- Joins a conveyor drum's aluminium tube to its steel axle, at each end of two drums: 400 a year.
- Datum: the drum's end face, on the drum's axis.
- Tube: 70 outside, counterbored 64.5 for a depth of 30. It ends 2 short of the datum.
- Axle: 20.05 in diameter. Its inner end must stop 26 inside the datum.
- The belt has a guide strip on its inside, 4 deep, which runs 1 outside the datum and leans on the drum's end when the belt wanders.
- Torque up to 6 N m, both ways; radial load from the belt's tension.
- The drum must run true to its axle. No maintenance, indoors.

The belt strip rubs on the drum's end, so the hub closes that end with a smooth turned lip: 70 across and 2 thick, its rim chamfered 1 so the strip doesn't catch. The lip also stops the hub at the right depth in the tube.

It is turned from 6061-T6 bar, which expands with the aluminium tube. The tube's seat is cut first and the axle's bore is set from it, so the two run true to each other.

Both joints are pressed, with no screws to work loose under reversing torque. The outer seat is 64.6 in a 64.5 bore, 28 long. The axle's bore is 20, for an interference of 0.05. At roughly 90 MPa and a friction of 0.1 that grip holds over 100 N m, against 6 needed.

The bore ends at 26 on a floor 4 thick, where the axle stops. A 14 hole through it lets air out during pressing.

CAD program (CadQuery, mm):

```python
"""Drum hub."""

import cadquery as cq

DRUM_D = 70
DRUM_BORE = 64.5
HUB_L = 30
HUB_LIP = 2
HUB_SEAT = 26
STUB_D = 20
HUB_VENT = 14
HUB_TIGHT = 0.1
LEAD_IN = 0.5


r, seat, e = (DRUM_BORE + HUB_TIGHT) / 2, STUB_D / 2, LEAD_IN

# (radius, z) points, turned about z
profile = [
    (seat + e, 0),
    (DRUM_D / 2 - 1, 0),
    (DRUM_D / 2, -1),
    (DRUM_D / 2, -HUB_LIP),
    (r, -HUB_LIP),
    (r, 1 - HUB_L),
    (r - 1, -HUB_L),
    (HUB_VENT / 2, -HUB_L),
    (HUB_VENT / 2, -HUB_SEAT),
    (seat, -HUB_SEAT),
    (seat, -e),
]

result = cq.Workplane("XZ").polyline(profile).close().revolve(360, (0, 0), (0, 1))
```
